An actuator's hollow rod needs an end piece to which the customer screws the load.

Datum: the rod's front face.

- Rod: a tube 19.9 mm across, with an M18 x 1 internal thread 12 mm deep.
- A turning screw inside the rod comes to within 8.5 mm of the datum and must not be touched.
- Customer's side: an M8 stud, and a 17 mm spanner to hold against while it is tightened. The spanner must fit from any of four sides.
- The nose seals and their 20 mm bush are changed by sliding them forward over this piece.
- Load: 540 N in push and pull; tightened into the rod at 20 N m.
- Dust and hose water outside. None may pass through into the rod.

We need 3,000 a year.

Water and a spanner both work on this piece, so it is 303 stainless, which turns cleanly. It is turned from bar, then four flats are milled.

The head is 19.8 mm across, just under the 20 mm bush that must pass over it, and 12.5 mm long. The flats are 17 mm apart and 8 mm long, and run out at 45 degrees.

The M18 x 1 spigot is 7 mm long, which keeps it 1.5 mm from the screw's tip. A relief 1.5 mm wide lets the head's shoulder seat squarely on the rod. The thread is screwed in with locking sealant, which keeps water from creeping along it into the rod.

The M8 thread is 13 mm deep and blind. Its drill stops 15.5 mm down plus the point, in a piece 19.5 mm long, so almost 3 mm of solid metal closes the rod against water. A 9 mm countersink leads the stud in, and a 1.2 mm chamfer on the front edge helps the seals over.

The model, in FreeCAD:

```python
"""Socket. Z runs rearward from its own front face; the rod's front face, the datum, is at Z = SOCKET_L."""

import math
import FreeCAD as App
import Part
from FreeCAD import Vector

LEAD_IN = 0.5
PITCH = {3: 0.5, 5: 0.8, 8: 1.25}  # coarse threads
RELIEF_W, RELIEF = 1.5, 1.5  # width of a thread relief, and what it takes off the diameter
ROD_D = 20
ROD_THREAD = 18
SOCKET_L = 12.5
SOCKET_AF, SOCKET_FLAT_L, SOCKET_TAP = 17, 8, 8  # for a 17 mm spanner and an M8 stud
SOCKET_SPIGOT = 7
SOCKET_TAP_L = 13
SOCKET = [(ROD_D - 0.2, 0, 1.2), (ROD_D - 0.2, SOCKET_L, 0.2), (ROD_THREAD, SOCKET_L),
          (ROD_THREAD, SOCKET_L + SOCKET_SPIGOT, 0.7), (0, SOCKET_L + SOCKET_SPIGOT), (0, 0)]
SOCKET_RELIEF = (ROD_THREAD - RELIEF, SOCKET_L, RELIEF_W)


def chamfered(profile):
    """The corners of a closed turned profile, with its chamfers cut."""
    corners = []
    for k, (d, z, *chamfer) in enumerate(profile):
        for d1, z1, *_ in (profile[k - 1], profile[(k + 1) % len(profile)]) if chamfer else ():
            share = chamfer[0] / math.hypot((d1 - d) / 2, z1 - z)
            corners.append((d + (d1 - d) * share, z + (z1 - z) * share))
        if not chamfer:
            corners.append((d, z))
    return corners


def face(points):
    return Part.Face(Part.makePolygon(points + points[:1]))


def turned(profile):
    section = face([Vector(d / 2, 0, z) for d, z in chamfered(profile)])
    return section.revolve(Vector(0, 0, 0), Vector(0, 0, 1), 360)


def groove(d, z, width, mouth):
    return turned([(d, z), (d, z + width), (mouth, z + width), (mouth, z)])


def drill_point(d):
    return d / 2 / math.tan(math.radians(70))


def drill_depth(size, depth):
    """How deep the full diameter of the tap drill goes under a blind thread."""
    return round(depth + 2 * PITCH[size], 1)


def tap_drill(size):
    return round(size - PITCH[size] + 0.01, 1)


def tapped_hole(size, depth):
    """A blind tapped hole that runs from the origin toward +Z."""
    core, drilled = tap_drill(size), drill_depth(size, depth)
    return turned([(size, 0), (size, depth), (core, depth), (core, drilled), (0, drilled + drill_point(core)), (0, 0)])


socket = turned(SOCKET)
socket = socket.cut(groove(*SOCKET_RELIEF, ROD_D))

# four flats, which run out at 45 degrees
x = SOCKET_AF / 2
flat = face([Vector(x, -ROD_D / 2, 0), Vector(x + 2, -ROD_D / 2, 0),
             Vector(x + 2, -ROD_D / 2, SOCKET_FLAT_L + 2), Vector(x, -ROD_D / 2, SOCKET_FLAT_L)])
flat = flat.extrude(Vector(0, ROD_D, 0))
for angle in (0, 90, 180, 270):
    socket = socket.cut(flat.rotated(Vector(0, 0, 0), Vector(0, 0, 1), angle))

socket = socket.cut(tapped_hole(SOCKET_TAP, SOCKET_TAP_L))
sink_r = SOCKET_TAP / 2 + LEAD_IN
socket = socket.cut(Part.makeCone(sink_r, 0, sink_r))

result = socket.removeSplitter()
Part.show(result)
```
